Please design the seal that keeps grease in a ball screw nut and wipes chips off the screw as it turns at 1,000 rpm. One sits at each end: 12,000 a year, -10 to +70 °C.

Heights are from the body's shoulder, outward; angles are about the screw's axis.

- **Screw:** right-hand, lead 10; groove for 6.35 mm balls on a 32 mm circle, crest 30.5 mm, root 25.5 mm. The groove's centre is at height 3.5 at 0° and rises outward.
- **Body:** flat end face at 2.5. A 1.5 mm pin stands 1.3 mm out of it, at radius 21 and 120°.
- **Cap:** 46 mm inside. A ring of 37.4 to 40.6 mm diameter presses down to height 3.8. Further in, the cavity narrows from 37.4 mm at 4.6 to 34 mm at 9.1, where it ends. Four 4.4 mm bosses stand on the face, on a 44 mm circle at 75, 165, 255 and 345°.

It must neither turn nor go in out of phase with the thread.

The seal has to follow a groove as well as a crest, so its lip takes the screw's own cross-section. Polyurethane stands up to grease and chips. It is pressed in a two-part mould, and the lip strips off the upper half.

The lip is 2 mm thick. Its edge is 30.1 mm across, 0.2 mm tight on the crest. A ridge of 3.375 mm radius, 0.2 mm over the ball's, fills the groove and is 0.125 mm tight at its root; it stops at 325°, short of a full turn. The cone behind the lip stands 0.5 mm clear of the crest and leaves 0.3 mm to the cap at its tip, so the lip can give.

The rim is 45.6 mm across and 1.5 mm thick, and the cap squeezes it by 0.2 mm, or 13%. Four notches round the bosses stop it turning. A single hole fits over the pin, so the rim lies flat between the cap's bosses only in phase. A notch 0.8 mm wide crosses the lip's face for chips.

The part in build123d (millimetres):

```python
"""Wiper."""

from math import cos, radians, sin
from build123d import *

lead = 10
ball_circle = 32
ball_d = 6.35
screw_crest_d = 30.5
circuits = 3
circuit_turn = 360 / circuits  # the angle of the body's pin
body_length = 43
pilot_h = 2.5
screw_circle = 44
screw_angle = 75
end_z = body_length / 2
pin_d = 1.5
pin_r = 21
boss_d = 4.4
lip_z, lip_t = 9, 2
lip_bite, lip_relief = 0.2, 0.5  # the lip's edge presses on the screw all round, and the cone behind it stands clear
wiper_tip_d, wiper_root_d, wiper_knee_h, wiper_wall = 33.4, 37.4, 4.6, 1.5
rim_d = 45.6
rim_t = 1.5
rim_play = 0.1
ridge_sweep = 325  # degrees, starting at 0
ridge_lift = circuits * lead - end_z  # whole leads, so the lip stays in phase with the track
notch_w, notch_depth, notch_angle = 0.8, 0.5, 198
MIN_Z = (Align.CENTER, Align.CENTER, Align.MIN)
screw_angles = [screw_angle + 90 * k for k in range(4)]


def polar(r, angle, z=0):
    return Vector(r * cos(radians(angle)), r * sin(radians(angle)), z)


def track_z(angle):
    """Height of the groove's centre at an angle, from the middle of the nut; ridge_lift brings it to the shoulder."""
    return lead * (angle / 360 - 0.5)


def track_helix(start, turn):
    """The track's centre line, from one angle through so many degrees."""
    return Rot(0, 0, start) * Helix(lead, lead * turn / 360, ball_circle / 2, center=(0, 0, track_z(start)), mode=Mode.PRIVATE)


def round_thread(r, start, turn):
    """A round bead along the track."""
    helix = track_helix(start, turn)
    with BuildPart() as thread:
        with BuildSketch(Plane(helix @ 0, polar(1, start), polar(1, start + 90))):
            Circle(r)
        sweep(path=helix, is_frenet=True)
    return thread.part


ridge = round_thread(ball_d / 2 + lip_bite, 0, ridge_sweep)
edge_r, cone_r, under_lip = screw_crest_d / 2 - lip_bite, screw_crest_d / 2 + lip_relief, lip_z - lip_t
with BuildPart() as wiper:
    # The lip's edge has the screw's cross-section: it reaches into the groove, and runs on the crest for the rest of the turn
    with Locations((0, 0, ridge_lift)):
        add(ridge)
    with Locations((0, 0, under_lip)):
        Cylinder(cone_r, lip_t, align=MIN_Z, mode=Mode.INTERSECT)
    with BuildSketch(Plane.XZ):
        Polygon((wiper_root_d / 2 - wiper_wall, pilot_h), (rim_d / 2, pilot_h), (rim_d / 2, pilot_h + rim_t), (wiper_root_d / 2, pilot_h + rim_t),
                (wiper_root_d / 2, wiper_knee_h), (wiper_tip_d / 2, lip_z), (edge_r, lip_z), (edge_r, under_lip), (cone_r, under_lip), align=None)
    revolve(axis=Axis.Z)
    # Notches for the cap's bosses, and one hole for the body's pin: it lies flat only in phase with the track
    with BuildSketch(Plane.XY.offset(pilot_h)):
        with PolarLocations(screw_circle / 2, len(screw_angles), screw_angle):
            Circle(boss_d / 2 + rim_play)
        with Locations(polar(pin_r, circuit_turn)):
            Circle(pin_d / 2 + rim_play)
    extrude(amount=rim_t, mode=Mode.SUBTRACT)
    # Chip notch across the lip's face
    with BuildSketch(Plane.XY.offset(lip_z)):
        with PolarLocations(cone_r, 1, notch_angle):
            Rectangle(ball_d, notch_w, align=(Align.MAX, Align.CENTER))
    extrude(amount=-notch_depth, mode=Mode.SUBTRACT)

result = wiper.part
```
